- Needed: 6,000 a year, three in each robot.
- Function: cross a hollow aluminium tube and hold two steel plates, one on each side, square and in line. The plates carry a tilting head.
- Datum: the tube's middle plane.
- Tube: 40 mm across, 2 mm walls, with a 10 mm reamed hole through both. The part stays there for good.
- Plates: 4 mm thick, inner faces 20.3 mm from the datum, each with an 8 mm reamed hole.
- An M5 bolt passes through everything and clamps with 4 kN, through thick washers on the plates' outer faces.
- The clamping force must not reach the tube's walls.
- Dry indoor air.

A bolt straight through the tube would squeeze its 2 mm walls and leave the plates wherever the extrusion puts them. This sleeve takes the clamping force itself.

The middle is 9.95 mm in diameter and 40.6 mm long, so its shoulders stand 0.3 mm proud of the tube on each side. The plates bear on them and never touch the tube. The 0.05 mm of play in the 10 mm holes leaves room for the bonding compound.

A spigot at each end, 7.97 mm in diameter, locates the plate. It is 3.5 mm long, 0.5 mm less than the plate, so the washer presses on the plate and not on the spigot.

The bore is 5.3 mm. At 4 kN the shoulder ring of 28 mm² sees 143 MPa, which steel plate and sleeve both stand.

Free-cutting steel suits this turned shape. It is drilled from both ends, chamfered by 0.4 mm and blackened.

The model, in CadQuery:

```python
"""Yoke sleeve. Bonded in the spine, the hollow tube, it spaces the yoke's plates by its shoulders and locates them by its spigots.
Drawn along z from the end of one spigot: the tube's middle plane lies at z = 23.8."""

import cadquery as cq

SPINE = (40, 60)
YOKE_X = SPINE[0] / 2 + 0.3
SLEEVE_SEAT, SPIGOT_SEAT, SPIGOT_L, YOKE_SLEEVE_BORE = 10, 8, 3.5, 5.3  # reamed seats in the spine and in the plates
SLEEVE_PLAY = 0.05
SPIGOT_PLAY = 0.03
YOKE_SLEEVE_L = 2 * (YOKE_X + SPIGOT_L)

sleeve = (
    cq.Workplane("XY", origin=(0, 0, SPIGOT_L))
    .circle((SLEEVE_SEAT - SLEEVE_PLAY) / 2)
    .extrude(2 * YOKE_X)
)

spacer = (
    cq.Workplane("XY")
    .circle((SPIGOT_SEAT - SPIGOT_PLAY) / 2)
    .extrude(YOKE_SLEEVE_L)
    .edges("%CIRCLE")
    .chamfer(0.4)
    .union(sleeve)
    .faces(">Z")
    .workplane(origin=(0, 0, 0))
    .hole(YOKE_SLEEVE_BORE)
)

result = spacer
```
